- Rear half of a 64.5 mm ball-shaped desk robot; holds its insides. Dry indoors, 20,000 a year.
- Datum: ball centre, Z out of the face, Y up the face, which leans back 20°. Level standing flat 28 below centre.
- Front half: meets at Z 6.5; lip radius 30.1; four 4 mm bosses, tips at Z 2.1, 25 out at ±30° and ±150° from X, for 2 × 8 screws from behind, heads 3.8. Shared ears ±41.5° from Y, tips 40 out.
- Microphone board: back at Z 6.5, 1.5 mm holes at X ±23.9, Y 21.1.
- Core board: back at Z −6; 2 × 12 screws at X ±22.
- Loudspeaker: 30 × 20, centred at Y 4; gasket compressed to Z −21.7.
- Power board: level, underside 22 below centre, rear corners notched.
- USB-C nose 8.94 × 3.26, 19.4 below centre, mouth 21.4 behind it; plug 12.35 × 6.5, 20 N.
- Cap in flat: 30.2 × 1.8, 3 mm key.

Most neighbours fasten along Z, so I injection mould the shell in ABS and draw it along Z. The wall is 1.8 mm, thinning to 1.3 mm at the seam, where a drafted bore of radius 30.3 takes the lip with 0.2 mm of play.

The level openings are the awkward ones. The hole in the flat needs a slide along Y, 20° off the hole's axis, so its walls flare by 21° and keep 1° of draft. The USB sill falls by the same 21° and draws with the mould. Its relief, 13.2 × 7.2 mm, clears the largest plug.

Four wells of 4.3 mm take the screw heads, and sockets at their ends locate the front bosses. Ribs carry the power board, and two stops behind its notched corners hold it when the plug is pulled. The core board rests on two screw bosses and two ribs. A raised ring presses the gasket, with eight sound slots inside it. Pegs in the ears locate the microphone board.

CAD program (build123d, mm):

```python
"""Rear shell."""

import functools
import math
from build123d import *

BALL_D = 64.5
BALL_R = BALL_D / 2
LEAN = 20  # of the face, backward
FLAT = 28  # centre to the standing flat
SEAM_Z = 6.5  # the two shells meet in a hairline butt joint
WALL = 1.8
RIB = 1.0
DRAFT = 0.6
FLARE = LEAN + 1  # of level openings, which lie askew to the shell's draw
FIT = 0.1  # play a side round spigots and keys
PLAY = 0.2  # a side, where a moulding slides or is located
LEAD_IN = 0.3
ROOT_R = 0.4  # at the roots of ribs and bosses
ROOM_R = BALL_R - WALL
MID_WALL_R = BALL_R - WALL / 2
MOUTH_R, BORE_END_Z = 30.3, -4  # the rear shell's drafted bore, from the seam to where it runs into the inner sphere
EAR_ANGLE = 41.5  # either side of the crown
EAR_TIP = 40  # from the ball's centre
EAR_TIP_R = 3.8
EAR_FLANK = 36  # half the angle between the flanks
EAR_FRONT_Z, EAR_FRONT_WEDGE = 9.4, 5  # at the tip, and the slope toward the root
EAR_BACK_Z, EAR_BACK_WEDGE = 5, 14
EAR_DRAFT = 3
EAR_EDGE_R = 1.2
EAR_BLEND_R = 1
EAR_ROOT = 27  # the ear's outline begins inside the ball
EAR_LAND_R = BALL_R - 0.01  # behind each ear the ball keeps its full width, so that the mould draws
EAR_LEDGE = 2.4  # rear flank, which carries the microphone board
EAR_BACK_WALL = 1.0
PILOT_D = 1.6
CLEAR_D = 2.3
BOSS_D = 4
WELL_CIRCLE_R, WELL_ANGLE = 25, 30  # four shell screws, driven from behind
WELL_D, WELL_FLOOR = 4.3, 1.4
WELL_Z = 2
SPIGOT_L = 1
CORE_SCREW_X, CORE_PILOT_L = 22, 8
GUSSET_DROP = 2
PEG_D = 1.2
POST_D = 2.6
SPEAKER_Y = 4  # above the USB socket
SPEAKER_L = 30
SPEAKER_W = 20
SPEAKER_Z = -20  # its outlet face
GASKET_L = 27
GASKET_W = 17
GASKET_RIM = 3
GASKET_FITTED, SEAT_W = 1.7, 1.4
GUIDE_L, GUIDE_X, GUIDE_Z = 4, 11, -16.5  # ribs round the box
SLOT_ROWS, SLOT_L, SLOT_W, SLOT_PITCH, SLOT_BRIDGE = 4, 8, 1.3, 2.7, 2.5  # two columns of sound slots in the back
CORE_Z = -6
POWER_Z = -22
POWER_T = 1
POWER_NOTCH_X, POWER_NOTCH_Y = 17, 5.5  # its rear corners lie between two stops of the shell
RAIL_X, RAIL_END_Z, STOP_H = 15, 0, 1.5
MIC_PEG_SIDE = 3.9
MIC_PEG_AT = 31.6
MIC_PEG_H = 2.2  # each peg goes on into the front shell, and lines up the halves of its ear
REBATE_D, FLOOR_HOLE_D, FLOOR_T, FLOOR_DISH_W = 31.2, 26.8, 3, 0.9
CAP_T = 1.8
KEY_W = 3
KEY_L = 1.6
KEY_Y = 13.5
USB_H = 3.26
USB_OPENING_W, USB_OPENING_H, USB_OPENING_R = 9.4, 3.7, 1.5
USB_RELIEF_W, USB_RELIEF_H, USB_RELIEF_R = 13.2, 7.2, 0.8
USB_WALL, USB_WALL_Y = 1.2, 20.2
USB_Z = POWER_Z + POWER_T + USB_H / 2
LEVEL = Rot(LEAN - 90, 0, 0)  # the table's directions, as the shells see them
EARS = [Rot(0, 0, side * EAR_ANGLE) for side in (1, -1)]
WELL_TURNS = [WELL_ANGLE, 180 - WELL_ANGLE, 180 + WELL_ANGLE, -WELL_ANGLE]
WELLS = [Rot(0, 0, turn) * Pos(WELL_CIRCLE_R, 0) for turn in WELL_TURNS]
CORE_SCREWS = [Rot(0, 0, turn) * Pos(CORE_SCREW_X, 0) for turn in (0, 180)]
MIC_PEGS = [ear * Pos(-side * MIC_PEG_SIDE, MIC_PEG_AT) * Rot(0, 0, 90 + side * 90) for ear, side in zip(EARS, (1, -1))]
ON_FLOOR = (Align.CENTER, Align.CENTER, Align.MIN)


def tan(degrees):
    return math.tan(math.radians(degrees))


def level(height):
    """The level plane at that height over the ball's centre."""
    return Plane(LEVEL * Pos(0, 0, height))


def drafted(d, small_z, large_z, small_edge=0.0, large_edge=0.0):
    """A round boss or core pin along Z, d across at its small end; a boss's tip is chamfered, a pin flares into a lead-in."""
    sense = math.copysign(1, large_z - small_z)
    small, large = d / 2, d / 2 + abs(large_z - small_z) * tan(DRAFT)
    tip = [(small - small_edge, small_z), (small, small_z + sense * small_edge)] if small_edge else [(small, small_z)]
    root = [(large, large_z - sense * large_edge), (large + large_edge, large_z)] if large_edge else [(large, large_z)]
    with BuildPart() as pin:
        with BuildSketch(Plane.XZ):
            with BuildLine():
                Polyline((0, small_z), *tip, *root, (0, large_z), close=True)
            make_face()
        revolve(axis=Axis.Z)
    return pin.part


def pilot(mouth, end):
    """The hole for a thread-forming screw."""
    return drafted(PILOT_D - 2 * abs(end - mouth) * tan(DRAFT), end, mouth, large_edge=LEAD_IN)


def bore_r(z):
    """The radius of the rear shell's drafted bore."""
    end_r = math.sqrt(ROOM_R**2 - BORE_END_Z**2)
    return end_r + (MOUTH_R - end_r) * (z - BORE_END_Z) / (SEAM_Z - BORE_END_Z)


def rib(length, top, foot):
    """A drafted rib along X that rises from foot to top, RIB thick at the top."""
    grown = 2 * abs(top - foot) * tan(DRAFT)
    with BuildPart() as blade:
        with BuildSketch(Plane.XY.offset(foot)):
            Rectangle(length + grown, RIB + grown)
        extrude(amount=top - foot, taper=DRAFT)
    return blade.part


def ear_outline(inset=0.0):
    """The ear's rounded triangle, pointing along Y."""
    tip_r = EAR_TIP_R - inset
    apex = EAR_TIP - EAR_TIP_R + tip_r / math.sin(math.radians(EAR_FLANK))
    half = (apex - EAR_ROOT) * tan(EAR_FLANK)
    with BuildSketch() as outline:
        Polygon((-half, EAR_ROOT), (half, EAR_ROOT), (0, apex), align=None)
        fillet(outline.vertices().sort_by(Axis.Y)[-1], tip_r)
    return outline.sketch


def ear_face(side, inset=0.0):
    """The sloping front (1) or back (-1) of the ear, looking outward."""
    z, wedge = (EAR_FRONT_Z, EAR_FRONT_WEDGE) if side > 0 else (EAR_BACK_Z, EAR_BACK_WEDGE)
    return Plane((0, EAR_TIP, z), z_dir=(0, tan(wedge), side)).offset(-inset)


def ear_pocket(inset, start, end):
    """A drafted pocket of the ear's outline, inset that far at the seam."""
    with BuildPart() as pocket:
        with BuildSketch(Plane.XY.offset(start)):
            add(ear_outline(inset - abs(SEAM_Z - start) * tan(EAR_DRAFT)))
        extrude(amount=end - start, taper=EAR_DRAFT)
    return pocket.part


@functools.cache
def skin(side):
    """The ball with its ears, ahead of the seam (1) or behind it (-1)."""
    with BuildPart() as ear:
        add(ear_pocket(0, SEAM_Z - side * SEAM_Z, SEAM_Z + side * SEAM_Z))
        for face in (1, -1):
            split(bisect_by=ear_face(face), keep=Keep.BOTTOM)
        fillet([e for e in ear.edges() if e.center().Y > EAR_ROOT + 1 and abs(e.center().Z - SEAM_Z) > EAR_EDGE_R], EAR_EDGE_R)
    with BuildPart() as ball:
        Sphere(BALL_R, rotation=(0, 0, -90))
        with Locations(*EARS):
            add(ear.part)
        fillet([e for e in ball.faces().filter_by(GeomType.SPHERE)[0].edges() if e.center().Y > 1], EAR_BLEND_R)
        split(bisect_by=Plane.XY.offset(SEAM_Z), keep=Keep.TOP if side > 0 else Keep.BOTTOM)
    return ball.part


def countersunk(d, low, high):
    """A round step that is d across at low, and narrows upward by the floor opening's flare."""
    with BuildPart() as step:
        with Locations((0, 0, low)):
            Cone(d / 2, d / 2 - (high - low) * tan(FLARE), high - low, align=ON_FLOOR)
    return step.part


def keyway(grown=0.0):
    """The notch in the floor for the cap's key; heights count from the standing flat."""
    with BuildPart() as notch:
        with BuildSketch(Plane.XY.offset(CAP_T)):
            with Locations((0, KEY_Y - KEY_L / 2)):
                Rectangle(KEY_W + 2 * (FIT + grown), 2 * (KEY_L + PLAY + grown))
        extrude(amount=FLOOR_T - CAP_T, taper=DRAFT)
    return notch.part


def floor_opening():
    """The rebate for the bottom cap, and the hole above it, whose upper edge is broken by a shallow dish."""
    neck_z = FLOOR_T - LEAD_IN
    neck_r = FLOOR_HOLE_D / 2 - (neck_z - CAP_T) * tan(FLARE)
    with BuildPart() as opening:
        add(countersunk(REBATE_D, 0, CAP_T))
        add(countersunk(FLOOR_HOLE_D, CAP_T, neck_z))
        with Locations((0, 0, neck_z)):
            Cone(neck_r, neck_r + FLOOR_DISH_W, LEAD_IN, align=ON_FLOOR)
        add(keyway())
    return opening.part.moved(LEVEL * Pos(0, 0, -FLAT))


def usb_plane(y):
    """Square to the USB plug, looking out of the back."""
    return Plane(LEVEL * Pos(0, y, USB_Z) * Rot(-90, 0, 0))


def usb_opening():
    """The hole for the socket's nose, and the relief for the plug. Their sills fall away outward, along the mould's draw."""
    floor_y = USB_WALL_Y + USB_WALL
    with BuildPart() as opening:
        for width, height, r, inner, outer in ((USB_OPENING_W, USB_OPENING_H, USB_OPENING_R, USB_WALL_Y, floor_y),
                                               (USB_RELIEF_W, USB_RELIEF_H, USB_RELIEF_R, floor_y, BALL_R)):
            fall, spread = (outer - inner) * tan(FLARE), 2 * (outer - inner) * tan(2 * DRAFT)
            with BuildSketch(usb_plane(inner)):
                RectangleRounded(width, height, r)
            with BuildSketch(usb_plane(outer)), Locations((0, fall / 2)):
                RectangleRounded(width + spread, height + fall, r)
            loft(ruled=True)
    return opening.part


def sound_slots():
    with BuildPart() as slots:
        with BuildSketch(Plane.XY.offset(-BALL_R)):
            with Locations((0, SPEAKER_Y)), GridLocations(SLOT_L + SLOT_BRIDGE, SLOT_PITCH, 2, SLOT_ROWS):
                SlotOverall(SLOT_L, SLOT_W)
        extrude(amount=SPEAKER_Z + BALL_R - GASKET_FITTED, taper=DRAFT)
    return slots.part


foot = -BALL_R
well_top = WELL_Z + SPIGOT_L
with BuildPart() as room:
    with BuildSketch(Plane.YZ):
        with BuildLine():
            bore = Polyline((0, -ROOM_R), (0, SEAM_Z), (-MOUTH_R, SEAM_Z), (-bore_r(BORE_END_Z), BORE_END_Z))
            RadiusArc(bore @ 1, bore @ 0, -ROOM_R)
        make_face()
    revolve(axis=Axis.Z)
    split(bisect_by=level(FLOOR_T - FLAT), keep=Keep.TOP)
with BuildPart() as ear_room:
    add(ear_pocket(EAR_LEDGE, SEAM_Z, 0))
    split(bisect_by=ear_face(-1, EAR_BACK_WALL), keep=Keep.BOTTOM)
with BuildPart() as lands:
    with BuildSketch():
        with Locations(*EARS):
            add(ear_outline(FIT))
        Circle(EAR_LAND_R, mode=Mode.INTERSECT)
    extrude(amount=SEAM_Z - LEAD_IN)
with BuildPart() as rails:
    with Locations(*[Pos(side * RAIL_X, -ROOM_R / 2) * Rot(0, 0, 90) for side in (1, -1)]):
        add(rib(ROOM_R, RAIL_END_Z, foot))
    split(bisect_by=level(POWER_Z), keep=Keep.BOTTOM)
with BuildPart() as stops:
    with Locations(*[Pos(side * (POWER_NOTCH_X + PLAY + FIT + RIB / 2), -ROOM_R / 2) * Rot(0, 0, 90) for side in (1, -1)]):
        add(rib(ROOM_R, CORE_Z, foot))
    split(bisect_by=level(POWER_Z + STOP_H), keep=Keep.BOTTOM)
    split(bisect_by=usb_plane(POWER_NOTCH_Y + PLAY), keep=Keep.TOP)
with BuildPart() as seat:
    seat_z = SPEAKER_Z - GASKET_FITTED
    grown = (seat_z - foot) * tan(DRAFT)
    middle = (GASKET_L - GASKET_RIM, GASKET_W - GASKET_RIM)
    with BuildSketch(Plane.XY.offset(foot)):
        RectangleRounded(*(size + SEAT_W + 2 * grown for size in middle), SEAT_W + RIB)
    extrude(amount=seat_z - foot, taper=DRAFT)
    with BuildSketch(Plane.XY.offset(seat_z)):
        RectangleRounded(*(size - SEAT_W for size in middle), RIB)
    extrude(amount=foot - seat_z, taper=DRAFT, mode=Mode.SUBTRACT)
with BuildPart() as guide:
    add(rib(GUIDE_L, GUIDE_Z, foot))
    chamfer(guide.faces().sort_by(Axis.Z)[-1].edges(), LEAD_IN)
with BuildPart() as bosses:
    with Locations(*WELLS):
        add(drafted(WELL_D + 2 * RIB, well_top, foot, small_edge=LEAD_IN))
    with Locations(*CORE_SCREWS):
        add(drafted(BOSS_D, CORE_Z, foot, small_edge=LEAD_IN))
    with Locations((0, SPEAKER_Y)):
        add(seat.part)
    Sphere(MID_WALL_R, rotation=(0, 0, -90), mode=Mode.INTERSECT)
with BuildPart() as inside:
    add([rails.part, stops.part])
    with Locations(*WELLS, *CORE_SCREWS), Locations((BOSS_D + RIB, 0)):
        add(rib(2 * BOSS_D - RIB, CORE_Z - GUSSET_DROP, foot))
    # From well to well, under the core board's sides
    with Locations(*[place * Rot(0, 0, 90) for place in CORE_SCREWS]):
        add(rib(2 * WELL_CIRCLE_R * math.sin(math.radians(WELL_ANGLE)), CORE_Z, foot))
    with Locations((0, SPEAKER_Y)):
        side_x, side_y = (size / 2 + PLAY + RIB / 2 for size in (SPEAKER_L, SPEAKER_W))
        with Locations(Pos(side_x, 0) * Rot(0, 0, 90), Pos(-side_x, 0) * Rot(0, 0, 90), (0, side_y), (GUIDE_X, -side_y), (-GUIDE_X, -side_y)):
            add(guide.part)
    # The wall steps in round the USB relief
    with BuildSketch(usb_plane(BALL_R)):
        grown = (BALL_R - USB_WALL_Y) * tan(EAR_DRAFT)
        with Locations((0, USB_WALL)):
            RectangleRounded(USB_RELIEF_W + 2 * (USB_WALL + grown), USB_RELIEF_H + 4 * USB_WALL + 2 * grown, USB_RELIEF_R + USB_WALL)
    extrude(amount=USB_WALL_Y - BALL_R, taper=EAR_DRAFT)
    Sphere(MID_WALL_R, rotation=(0, 0, -90), mode=Mode.INTERSECT)
with BuildPart() as post:
    with BuildSketch(Plane.XY.offset(SEAM_Z)):
        with Locations((POST_D / 2, 0)):
            SlotCenterToCenter(POST_D, POST_D - LEAD_IN)
    extrude(amount=-SEAM_Z / 2)
with BuildPart() as pockets:
    with Locations(*EARS):
        add(ear_room.part)
    with Locations(*MIC_PEGS):
        add(post.part, mode=Mode.SUBTRACT)
with BuildPart() as shell:
    add([skin(-1), lands.part])
    split(bisect_by=level(-FLAT), keep=Keep.TOP)
    add(room.part, mode=Mode.SUBTRACT)
    add(pockets.part, mode=Mode.SUBTRACT)
    add(bosses.part)
    fillet(shell.edges(Select.NEW), ROOT_R)
    add(inside.part)
    with Locations(*MIC_PEGS):
        add(drafted(PEG_D, SEAM_Z + MIC_PEG_H, SEAM_Z, small_edge=LEAD_IN))
    with Locations(*WELLS):
        add(drafted(BOSS_D + 2 * FIT, WELL_Z, well_top, large_edge=PLAY), mode=Mode.SUBTRACT)
        add(drafted(CLEAR_D, WELL_Z - WELL_FLOOR, WELL_Z), mode=Mode.SUBTRACT)
        add(drafted(WELL_D, WELL_Z - WELL_FLOOR, foot), mode=Mode.SUBTRACT)
    with Locations(*CORE_SCREWS):
        add(pilot(CORE_Z, CORE_Z - CORE_PILOT_L), mode=Mode.SUBTRACT)
    add([floor_opening(), usb_opening(), sound_slots()], mode=Mode.SUBTRACT)

result = shell.part
```
